This is the base of a hot-swap carrier for a 0.8 kg, 3.5-inch drive that lies base up, needed 200,000 times a year to UL 94 V-0 for air up to 60 °C. Measured in mm forward from the drive's connector end, sideways from its midline and up from mid-height, it takes: the drive's far holes at 28.5 and 130.1, +50.8, +6.7, the rear one on a removable stud with a 2.8 neck; a hinged side on a 1.2 pin at −1.9, −52.6, whose hooks reach −48.8 at 150.6 to 152.5 and whose catch grips at −35.8; a lever on a 2 mm pin at 155.5, −51.5, its cheeks 21.7 apart, with stop lugs 3.2 to 5.4 from the pin at 80°, and round the pin a spring 3.5 across and 3.3 high, whose leg bears at 154.4, −45.3; a spring latch 14.7 long, sliding 3.2 from +28.4; two 1.5 light rods at +52; and, in the drive's place, a filler that adapts the carrier to 2.5-inch drives, for which the removable stud comes out. The filler's steel retainer reaches +51.2 from 7.8 to 98.8, with a curl near each end out to +52.4, and the key moulded on the filler, 6 wide, reaches +54 at 14, −8.45 to −7.25. The SFF-8482 connector needs the rear bar open above +4 from −3 to +49.8, the first end sloping in to −2 at the bottom with a 1 mm round, and the bay's guides take rails 20 high and 108.4 over both. A hand pulls the lever with 100 N, and plugging puts 32 N on one stud.

Everything else hangs on this piece, so it is one PC-ABS V0 moulding: front wall, far rail and rear bar. The side left open for the hinged rail also lets the core out; slides form the pockets.

The fixed stud is 2.5 mm across. With the load 1.7 mm from its root it sees 35 MPa. The removable stud sits in a keyhole with 4 mm of slide and its closed end towards the front, where plugging pushes it.

A nose on the 3.1 mm front wall carries the lever pin in a 1.98 mm hole, and two ribs run on from it inside the lever to stiffen the wall. Its stop faces take the lever at 80°, where 100 N puts only 17 N across the handle.

The nose also has a groove for the hooks and a funnel for the catch, with a 14 × 12 mm finger window beside it. The latch pocket is 18 mm long, which gives the 3.2 mm of travel. Two narrow places, with mouths of 1.3 mm, keep the light rods in their grooves.

The model, in FreeCAD:

```python
"""Frame.

x = 0 is the drive's connector end and the front lies toward -x, so the brief's forward distances are negative here.
y = 0 is the drive's midline and z = 0 its mid-height; the drive lies with its base uppermost.
"""

import FreeCAD as App
import Part
from FreeCAD import Vector
from math import atan2, cos, degrees, radians, sin, tan


def about(middle, size):
    return middle - size / 2, middle + size / 2


DRAFT = 0.5
SLOPE = tan(radians(DRAFT))
PLAY = 0.2  # a side, between mouldings that move
GRIP = 0.02  # light interference in a moulding; a knurl or a barb does the holding
DRIVE_W, HEIGHT = 101.6, 26.1
HALF = HEIGHT / 2
PEG_X, PEG_Z = (-130.1, -28.5), HALF - 6.35  # z from the tray's middle plane
PEG_D = 2.5
PEG_TIP = DRIVE_W / 2 - 2.8
PIN_X = (-90.6, -14)
INNER, OUTER, RAIL_Z = 51, 54.2, 10
RAIL_T = OUTER - INNER
BOW_X, BOW_L, BOW_RISE, BOW_T, BOW_Y = (-116.7, -50.4), 14.6, 0.5, 1.3, 52.9
SLIT_Z, RELIEF_L = 7.9, 18.6
FRONT, BAY_FRONT, BAY_REAR = -159, -149.6, 0.3
BLOCK_Y, WALL_X, WALL_END = 26.7, -152.7, -47
FLARE_X, RAIL_END = (-147.9, -141.9), 1.2
RECESS_X, RECESS_Y = (-128.4, -6.7), 52
RIB_X, RIB_Z = (-102.2, -99.8), (-RAIL_Z, 4.8)
SINK_Y = 52.45  # floor of the far rail's pockets; the retainer's curls lie in the last two
SINKS = (((-126, -103), (-3.5, 0.5)), ((-108, -104.2), (4.6, 6.8)), ((-99.2, -96.2), (5.2, 9)), ((-12.9, -9.9), (3.4, 8.3)))
LANDS_Y = ((-41.8, -34.8), (-31.8, 9.5))
DENT_X, DENT_Y, DENT_DEEP = -151.5, (20, 27.6), 1.8
CORING_X, CORING_Y = (-157.3, -151.4), (47.9, 49.9)
BAR_T, BAR_THICK, BAR_END, BAR_LEAN = 1.6, 2.5, -50.4, 0.6
BAR_PADS_Y = ((BAR_END, -29.3), (-5.2, 8.7))
PORT_Y, PORT_Z = (-3, 49.8), 4  # cut-out for the SFF-8482 connector
BAR_HOLES = ((-47.2, RAIL_Z), (-32, RAIL_Z), (4, PORT_Z))  # y, and the edge that each is sunk in
HINGE = (BAY_REAR + RAIL_T / 2, -(INNER + OUTER) / 2)
HINGE_D = 1.2
KNUCKLE_R, KNUCKLE_Z = RAIL_T / 2, 4
NECK_D = 2.8
NECK_L = 1.3
HEAD_D = 3.9
KEYHOLE_L = 4
PIPE_D, PIPE_Y, PIPE_Z = 1.5, 52, (-5.5, 3)
PIPE_HOLE, PIPE_END = PIPE_D + 0.2, BAY_REAR + BAR_T
LENS_D, LENS_L, PIPE_BORE, LENS_KEY = 2.5, 2.5, 2.1, (1.5, 1.8)  # the key, so wide and high, aims the barb
PIPE_BARB, PIPE_BARB_X = 0.5, (-143.3, -140.8)  # snaps into the floor of the groove
PIPE_MOUTH, PIPE_CLIP_X, PIPE_CLIP_Y = PIPE_D - 0.2, (-61, -59), 51.3  # the rib and this clip close round the pipes
PIVOT = (-155.5, -51.5)
PIVOT_D = 2
LEVER_OPEN = 80  # nearly in line with the pull, which so puts little moment on stop and wall
CHEEK = 2.2
CHEEK_Z = HALF - CHEEK
LUG_X = (3.2, 5.4)
LUG_Y = 0.3
LIP_X = 0.2
HUB_R, HUB_Z, NOSE_Z = 2.6, CHEEK_Z - PLAY, 8
NOSE_X, NOSE_BACK, NOSE_END = -157.1, -147.8, -45
NOSE_RIB_TOP, NOSE_RIB_END = 8, 20  # the nose runs on in two ribs inside the lever, which stiffen the wall
SPRING_SLOT_Z, LAND_X, LAND_Y = about(0, 4.2), -154.4, -45.3  # for the lever spring, and the land that its leg bears on
WINDOW_X, WINDOWS_Y = (-154.3, -151.9), ((29, 37), (38.8, 44))
POCKET_Y, POCKET_Z, POCKET_X, LATCH_TRAVEL = (28.4, 46.4), HALF - 2, -151.1, 3.2
BOLT_Y, BOLT_Z, BOLT_X = 24.2, 7, PIVOT[0] + LIP_X - 0.1
COIL_D = 3.6
COIL_SEAT = POCKET_Y[0] + 1.4
GUIDE_Z, GUIDE_H, POST_Z = (COIL_D / 2 + PLAY, 3.3), 3, 1  # ribs beside the spring, and posts that hold it until the latch is in
HOOK_X = (-152.5, -150.6)
HOOK_Y = -48.8
HOOK_PLAY = 0.15
CATCH_X = -151.3
CATCH_W = 6
CATCH_Y = -36
CATCH_WINDOW = ((CATCH_Y, CATCH_Y + 14), about(0, 12))
FUNNEL_X, FUNNEL_W = -152.8, 10.5  # at its mouth
KEY_W = 6
KEY_Z = (4.6, 5.8)

X, Y, Z = Vector(1, 0, 0), Vector(0, 1, 0), Vector(0, 0, 1)


def outline(*corners):
    """A flat polygon; a corner (u, v, r) is rounded."""
    points = [Vector(c[0], c[1], 0) for c in corners]
    bends = []
    for i, c in enumerate(corners):
        p = points[i]
        if len(c) == 3:
            r = c[2]
            back = (points[i - 1] - p).normalize()
            on = (points[(i + 1) % len(points)] - p).normalize()
            half = back.getAngle(on) / 2
            middle = p + (back + on).normalize() * (r / sin(half) - r)
            bends.append((p + back * (r / tan(half)), middle, p + on * (r / tan(half))))
        else:
            bends.append((p, None, p))
    edges = []
    for i, (start, middle, end) in enumerate(bends):
        edges.append(Part.makeLine(bends[i - 1][2], start))
        if middle is not None:
            edges.append(Part.Arc(start, middle, end).toShape())
    return Part.Face(Part.Wire(edges))


def span(u, v):
    """The corners of a rectangle between the limits u and v."""
    return [(u[0], v[0]), (u[1], v[0]), (u[1], v[1]), (u[0], v[1])]


def slot(a, b, r):
    """A flat slot with round ends about a and b."""
    along = (b - a).normalize() * r
    aside = Z.cross(along)
    return Part.Face(Part.Wire([
        Part.makeLine(a - aside, b - aside),
        Part.Arc(b - aside, b + along, b + aside).toShape(),
        Part.makeLine(b + aside, a + aside),
        Part.Arc(a + aside, a - along, a - aside).toShape(),
    ]))


def block(x, y, z):
    """A box between the limits x, y and z."""
    return Part.makeBox(x[1] - x[0], y[1] - y[0], z[1] - z[0], Vector(x[0], y[0], z[0]))


def plan(z):
    """Placement in x, y; extrudes toward +z."""
    return App.Placement(Vector(0, 0, z), App.Rotation())


def flank(y):
    """Placement in x, z; extrudes toward -y."""
    return App.Placement(Vector(0, y, 0), App.Rotation(X, 90))


def across(x):
    """Placement in y, z; extrudes toward +x."""
    return App.Placement(Vector(x, 0, 0), App.Rotation(Vector(1, 1, 1), 120))


def prism(place, face, length):
    """A flat face, extruded from its place."""
    solid = face.extrude(Vector(0, 0, length))
    solid.Placement = place
    return solid


def drafted(place, corners, length):
    """A prism that narrows by the draft; its corners run counterclockwise, and a concave one grows a cone."""
    inset, up = length * SLOPE, Vector(0, 0, length)
    points = [Vector(u, v, 0) for u, v in corners]
    count = len(points)
    inward = [Z.cross(points[(i + 1) % count] - points[i]).normalize() for i in range(count)]
    faces, top, ends = [outline(*corners)], [], []
    for i, p in enumerate(points):
        m, n = inward[i - 1], inward[i]
        tip = p + (m + n) * (inset / (1 + m.dot(n)))
        if m.cross(n).z < 0:
            cone = Part.makeCone(0, inset, length, p, Z, degrees(m.getAngle(n)))
            cone.rotate(p, Z, degrees(atan2(n.y, n.x)))
            faces.append(cone.Faces[0])
            top.append((tip.x, tip.y, inset))
            ends.append((p + m * inset + up, p + n * inset + up))
        else:
            top.append((tip.x, tip.y))
            ends.append((tip + up, tip + up))
    for i, p in enumerate(points):
        j = (i + 1) % count
        faces.append(Part.Face(Part.makePolygon([p, points[j], ends[j][0], ends[i][1], p])))
    lid = outline(*top)
    lid.translate(up)
    faces.append(lid)
    solid = Part.makeSolid(Part.makeShell(faces))
    solid.Placement = place
    return solid


def both(shape):
    """A shape with its mirror image in the middle plane."""
    return shape.fuse(Part.Compound([shape]).mirror(Vector(0, 0, 0), Z))


def bar_face(y):
    """The x of the rear bar's inner face."""
    return BAY_REAR + BAR_LEAN * (INNER - y) / (INNER - BAR_END)


def behind_wall():
    """The room behind the front wall, whose back has draft from the middle plane."""
    edge = BAY_FRONT - HALF * SLOPE
    room = outline((BAY_FRONT, 0), (edge, -HALF), (BAY_FRONT + 2, -HALF), (BAY_FRONT + 2, HALF), (edge, HALF))
    return prism(flank(INNER), room, INNER + OUTER)


def rail_socket():
    """The room in the frame's nose for the hinged rail: a funnel for its catch and a groove for its hooks"""
    end = outline(*span((CATCH_X - 0.3, NOSE_BACK + 0.1), about(0, CATCH_W + PLAY)))
    mouth = outline(*span((FUNNEL_X, NOSE_BACK + 0.1), about(0, FUNNEL_W)))
    mouth.translate(Vector(0, 0, CATCH_Y + OUTER))
    funnel = Part.makeLoft([end.OuterWire, mouth.OuterWire], True, True)
    funnel.Placement = flank(CATCH_Y)
    (x0, x1), floor = (HOOK_X[0] - HOOK_PLAY, HOOK_X[1] + HOOK_PLAY), HOOK_Y + PLAY
    groove = outline((x0 - 0.05, -OUTER), (x1 + 0.05, -OUTER), (x1, floor, 0.5), (x0, floor, 0.5))
    return funnel.fuse(prism(plan(-NOSE_Z), groove, 2 * NOSE_Z))


px, py = PIVOT

# Latch block and front wall
frame = prism(
    plan(-HALF),
    outline((FRONT, OUTER, 0.6), (FRONT, BLOCK_Y + 0.1), (WALL_X, BLOCK_Y, 2.5), (WALL_X, NOSE_END, 2), (BAY_FRONT - 1, WALL_END),
            (BAY_FRONT, WALL_END), (BAY_FRONT, OUTER)),
    HEIGHT,
)

# Far rail, recessed for the retainer
rail = prism(
    flank(OUTER),
    outline((BAY_FRONT, 0), (RAIL_END, 0), (RAIL_END, RAIL_Z, 0.5), (FLARE_X[1], RAIL_Z, 3), (FLARE_X[0], HALF, 3), (BAY_FRONT, HALF)),
    RAIL_T,
)
frame = frame.fuse(both(rail))
recess = block(RECESS_X, (INNER, RECESS_Y), (-HALF, HALF)).cut(block(RIB_X, (INNER, RECESS_Y), RIB_Z))
frame = frame.cut(recess)
for x, z in SINKS:
    frame = frame.cut(block(x, (RECESS_Y, SINK_Y), z))
frame = frame.fuse(block(PIPE_CLIP_X, (PIPE_CLIP_Y, RECESS_Y), (PIPE_Z[0] - 1.8, RIB_Z[1])))

# flared slot for the filler's key
low, high, throat = KEY_Z[0] - HALF - PLAY, KEY_Z[1] - HALF + PLAY, RECESS_Y + 0.6
key_slot = outline((RECESS_Y, low - 0.7), (throat, low), (OUTER, low), (OUTER, high), (throat, high), (RECESS_Y, high + 0.3))
frame = frame.cut(prism(across(PIN_X[1] - KEY_W / 2 - 0.5), key_slot, KEY_W + 1))

# Thin arches over slits, on both edges of a rail, which take up the play in the bay's guide
for x in BOW_X:
    (a, b), (c, d) = about(x, BOW_L), about(x, RELIEF_L)
    start, end = Vector(c, RAIL_Z, 0), Vector(d, RAIL_Z, 0)
    bow = Part.Arc(start, Vector(x, RAIL_Z + BOW_RISE, 0), end).toShape()
    arch = prism(flank(OUTER), Part.Face(Part.Wire([bow, Part.makeLine(end, start)])), OUTER - BOW_Y)
    start, end = Vector(a, RAIL_Z - BOW_T + 0.2, 0), Vector(b, RAIL_Z - BOW_T + 0.2, 0)
    bow = Part.Arc(start, Vector(x, RAIL_Z + BOW_RISE - BOW_T, 0), end).toShape()
    sides = Part.makePolygon([end, Vector(b, SLIT_Z, 0), Vector(a, SLIT_Z, 0), start])
    slit = prism(flank(OUTER), Part.Face(Part.Wire([bow] + sides.Edges)), RAIL_T)
    relief = prism(
        flank(BOW_Y),
        outline((a, SLIT_Z), (b, SLIT_Z), (b, RAIL_Z - 1), (d, RAIL_Z), (c, RAIL_Z), (a, RAIL_Z - 1)),
        BOW_Y - INNER,
    )
    frame = frame.fuse(both(arch)).cut(both(slit)).cut(both(relief))

# A peg along y with a rounded root and a tapered, rounded nose
r, long = PEG_D / 2, INNER - PEG_TIP
peg = outline(
    (0, -0.2), (r + 0.4, -0.2), (r + 0.4, 0), (r, 0, 0.3), (r - 0.05, long - 1.3), (r - 0.4, long, 0.4), (0, long)
).revolve(Vector(0, 0, 0), Y, 360)
peg.Placement = App.Placement(Vector(PEG_X[0], INNER, PEG_Z), App.Rotation(X, 180))
frame = frame.fuse(peg)

# Keyhole for the rear peg, whose neck clicks through the throat; a drive or the retainer keeps it at the closed end
keyhole = (
    Part.makeCylinder(NECK_D / 2 + 0.05, RAIL_T, Vector(PEG_X[1], INNER, PEG_Z), Y)
    .fuse(block((PEG_X[1], PEG_X[1] + KEYHOLE_L), (INNER, OUTER), about(PEG_Z, NECK_D - 0.1)))
    .fuse(Part.makeCylinder(HEAD_D / 2 + 0.1, RAIL_T, Vector(PEG_X[1] + KEYHOLE_L, INNER, PEG_Z), Y))
)
frame = frame.cut(keyhole)
head_slot = slot(Vector(PEG_X[1], PEG_Z, 0), Vector(PEG_X[1] + KEYHOLE_L, PEG_Z, 0), HEAD_D / 2 + 0.1)
frame = frame.cut(prism(flank(OUTER), head_slot, OUTER - RECESS_Y - NECK_L + 0.1))

# Rear bar, with the connector's cut-out and the hinge's knuckle
(_, y1), (y2, y3) = BAR_PADS_Y
back = [(BAR_END, BAR_THICK), (y1, BAR_THICK), (y1 + 0.8, BAR_T), (y2 - 0.3, BAR_T), (y2, BAR_THICK), (y3, BAR_THICK), (y3 + 0.8, BAR_T), (OUTER - 0.6, BAR_T)]
bar = drafted(
    plan(0),
    [(BAY_REAR, OUTER - 0.6), (bar_face(BAR_END), BAR_END), *[(bar_face(y) + t, y) for y, t in back]],
    RAIL_Z,
)
frame = frame.fuse(both(bar))
port = outline((PORT_Y[0], RAIL_Z), (PORT_Y[0] + 1, PORT_Z, 1), (PORT_Y[1], PORT_Z), (PORT_Y[1] + 0.4, PORT_Z + 2), (INNER, PORT_Z + 2), (INNER, RAIL_Z))
frame = frame.cut(prism(across(0), port, 5))
for y, z in BAR_HOLES:
    x = bar_face(y) + BAR_THICK / 2
    frame = frame.cut(prism(plan(z), slot(Vector(x, y - 1.1, 0), Vector(x, y + 1.1, 0), 0.5), -0.8))
sections = []
for z in (0, KNUCKLE_Z):
    r = KNUCKLE_R - z * SLOPE
    (x0, x1), y0 = about(HINGE[0], 2 * r), HINGE[1] - r
    section = outline((x0, y0, r - 0.1), (x1, y0, r - 0.1), (x1, BAR_END), (x1 - 0.6, BAR_END + 1), (x0 + 1.3, BAR_END + 1), (x0, -INNER))
    section.translate(Vector(0, 0, z))
    sections.append(section.OuterWire)
knuckle = Part.makeLoft(sections, True, True)
frame = frame.fuse(both(knuckle))
frame = frame.cut(Part.makeCylinder((HINGE_D - GRIP) / 2, HEIGHT, Vector(*HINGE, -HALF)))

# Nose that carries the lever, with the faces that stop it and the ribs that take its moment
frame = frame.cut(behind_wall())
turn = radians(LEVER_OPEN)
stop = [
    (px + u * cos(turn) - v * sin(turn), py + u * sin(turn) + v * cos(turn))
    for u, v in ((HUB_R - 0.5, -1.4), (LUG_X[0] - 0.1, LUG_Y), (LUG_X[1] + 1, LUG_Y))
]
hub = Part.makeCylinder(HUB_R, 2 * HUB_Z, Vector(px, py, -HUB_Z))
nose = prism(
    plan(-HUB_Z),
    outline(*stop, (WALL_X + 1, NOSE_END), (WALL_X, NOSE_RIB_END), (NOSE_X, NOSE_RIB_TOP), (NOSE_X, py)),
    2 * HUB_Z,
)
frame = frame.fuse(hub.fuse(nose))
frame = frame.fuse(block((px, NOSE_BACK), (0.1 - INNER, NOSE_END), (-NOSE_Z, NOSE_Z)))
frame = frame.cut(Part.makeCylinder((PIVOT_D - GRIP) / 2, HEIGHT, Vector(px, py, -HALF)))
frame = frame.cut(drafted(across(FRONT), span((NOSE_END, NOSE_RIB_END + 1), (-NOSE_Z, NOSE_Z)), WALL_X - FRONT))
frame = frame.cut(drafted(across(FRONT), span((-OUTER - 1, NOSE_END + 1), SPRING_SLOT_Z), CATCH_X - FRONT))
# land for the spring's leg; the rail's catch hooks over its end
land = outline((CATCH_X, LAND_Y), (CATCH_X, CATCH_Y), (WALL_X, CATCH_Y), (LAND_X, LAND_Y + 3), (LAND_X, LAND_Y))
frame = frame.fuse(prism(plan(-FUNNEL_W / 2), land, FUNNEL_W))
frame = frame.cut(rail_socket())
frame = frame.cut(block((WALL_X, BAY_FRONT), *CATCH_WINDOW))  # a fingertip presses the catch through this window

# Latch pocket, with ribs and posts for the spring
frame = frame.cut(drafted(across(FRONT), span(POCKET_Y, (-POCKET_Z, POCKET_Z)), POCKET_X - FRONT))
frame = frame.cut(
    drafted(across(FRONT), span((BOLT_Y, POCKET_Y[0] + 1), about(0, 2 * BOLT_Z + 3 * PLAY)), BOLT_X + PLAY - FRONT)
)
guide_x = (POCKET_X - GUIDE_H, POCKET_X)
for y, z in (((COIL_SEAT + LATCH_TRAVEL + 1, POCKET_Y[1]), GUIDE_Z), ((POCKET_Y[0], COIL_SEAT - 0.3), (POST_Z, GUIDE_Z[1]))):
    frame = frame.fuse(both(block(guide_x, y, z)))

# Windows for the latch's barbs, coring and shallow lands, alike in both faces
cuts = [block(WINDOW_X, y, (HALF - 2.5, HALF)) for y in WINDOWS_Y]
cuts.append(block((DENT_X, BAY_FRONT), DENT_Y, (HALF - DENT_DEEP, HALF)))
cuts += [block((WALL_X, BAY_FRONT), y, (HALF - 0.2, HALF)) for y in LANDS_Y]
cuts.append(drafted(plan(-HALF), span(CORING_X, CORING_Y), HALF - 1))
cuts.append(
    prism(
        across(CORING_X[0] + 0.2),
        outline((POCKET_Y[1], HALF), (CORING_Y[0] + 0.5, HALF), (CORING_Y[0] + 0.5, HALF - 0.6)),
        CORING_X[1] - CORING_X[0] - 0.4,
    )
)
for tool in cuts:
    frame = frame.cut(both(tool))

# Grooves for the light pipes, and their seats in the block
for z in PIPE_Z:
    groove = Part.makeCylinder(PIPE_HOLE / 2, PIPE_END + 1 - BAY_FRONT, Vector(BAY_FRONT, PIPE_Y, z), X).fuse(
        block((BAY_FRONT, PIPE_END + 1), (INNER, PIPE_Y), about(z, PIPE_MOUTH))
    )
    frame = frame.cut(groove)
    for x in ((BAY_FRONT, RECESS_X[0]), (RECESS_X[1], PIPE_END + 1)):
        frame = frame.cut(block(x, (INNER, PIPE_Y), about(z, PIPE_HOLE)))
    frame = frame.cut(
        block((PIPE_BARB_X[0] - 0.3, PIPE_BARB_X[1] + 0.3), (PIPE_Y, PIPE_Y + PIPE_D / 2 + PIPE_BARB + 0.1), about(z, PIPE_HOLE))
    )
    frame = frame.cut(Part.makeCylinder(PIPE_BORE / 2, BAY_FRONT - FRONT, Vector(FRONT, PIPE_Y, z), X))
    frame = frame.cut(Part.makeCylinder(LENS_D / 2 - GRIP, LENS_L, Vector(FRONT, PIPE_Y, z), X))
    frame = frame.cut(block((FRONT, FRONT + LENS_L), about(PIPE_Y, LENS_KEY[0] + PLAY), (z, z + LENS_KEY[1] + PLAY)))

result = frame.removeSplitter()
Part.show(result)
```
